- A heavy cable loop hangs behind a gantry's main gear and winds through 370°. This guard keeps it out of the teeth.
- Datum: the gantry axis; x toward the encoder, z up; distances back from the stand plate.
- Main gear: 408 mm over its teeth, rear face 58 mm back.
- Encoder pinion: centre (240, 0), 88 mm across. Drive pinion: centre (0, −240), 88 mm across; a 204 mm wide bearing bridge with its top at z = −194 covers it from behind.
- Four posts end 78 mm back, with M5 threads at (±170, 165) and (±160, −165).
- The cables leave a 110 mm shaft bore on the axis, through a grommet that seats in a 126 mm hole.
- Load: rubbing and leaning cables only.
- 40 a year.

Cables lean on this piece but never load it hard, so it's a flat 1.5 mm DC01 sheet, laser-cut and zinc-plated.

The outline follows what turns behind it. It reaches 215 mm to the left and upward, past the gear's 204 mm tip radius. To the right it runs out to 282 mm, within 2 mm of the encoder pinion's tips. The lower edge stops at −190, above the drive pinion, because the bearing bridge already covers the gear's lowest teeth.

All corners have a 20 mm radius so that a sliding cable can't catch on a point. That takes away points, not sharp edges: left as the laser cuts them, the outline's edges would chafe the cables that rub across them. So they're rounded by 0.5 mm on both faces, by hand before plating. The 126 mm centre hole takes the grommet, which keeps the sheet's edge off the cables. The four fixing holes are 5.5 mm. Standing on the posts, the sheet clears the gear's face by 20 mm.

CAD program (build123d, mm):

```python
"""Gear guard, drawn flat: x and y are the brief's x and z; z = 0 is the cables' side, and z = 1.5 lies on the posts."""

from build123d import *

Z = Vector(0, 0, 1)
CUT = Mode.SUBTRACT
MIDDLE = [(0, 0)]


def both(half):
    return (-half, half)


def grid(us, vs):
    return [(u, v) for u in us for v in vs]


CLEAR = {3: 3.4, 4: 4.5, 5: 5.5, 6: 6.6, 8: 9, 10: 11, 12: 13.5, 16: 17.5, 20: 22}  # ISO 273 medium
SKIN = 1.5  # sheet thickness
EDGE_R = 0.5  # the outline's edges are rounded by hand before plating
GEAR_GUARD_HOLE = 126
GEAR_GUARD_POSTS = grid(both(170), [165]) + grid(both(160), [-165])


def across(axis, level):
    plane = Plane.YZ if axis.X else Plane.XZ if axis.Y else Plane.XY
    return plane.offset(-level if axis.Y else level)


def outline(corners):
    """A polygon; a third number rounds that corner."""
    with BuildSketch() as shape:
        Polygon(*[c[:2] for c in corners][:: 1 if sum(a[0] * b[1] - a[1] * b[0] for a, b in zip(corners, [*corners[1:], corners[0]])) > 0 else -1], align=None)
        for u, v, radius in (c for c in corners if len(c) == 3):
            fillet(shape.vertices().sort_by_distance((u, v, 0))[0], radius)
    return shape.sketch


def pad(axis, span, sketch, mode=Mode.ADD):
    extrude(across(axis, min(span)) * sketch, amount=abs(span[1] - span[0]), dir=axis, mode=mode)


def prism(axis, span, corners, mode=Mode.ADD):
    pad(axis, span, outline(corners), mode)


def rod(axis, span, diameter, places=MIDDLE, mode=Mode.ADD):
    with BuildSketch() as rounds:
        with Locations(*places):
            Circle(diameter / 2)
    pad(axis, span, rounds.sketch, mode)


def holes(axis, span, diameter, places=MIDDLE):
    rod(axis, span, diameter, places, CUT)


with BuildPart() as guard:  # keeps the gantry's cable loop out of the teeth
    prism(Z, (0, SKIN), [(-215, 215, 20), (-215, -190, 20), (200, -190, 20), (282, -60, 20), (282, 60, 20), (200, 215, 20)])
    fillet(guard.edges().filter_by(Plane.XY), EDGE_R)  # cables rub across both
    holes(Z, (0, SKIN), GEAR_GUARD_HOLE)
    holes(Z, (0, SKIN), CLEAR[5], GEAR_GUARD_POSTS)

result = guard.part
```
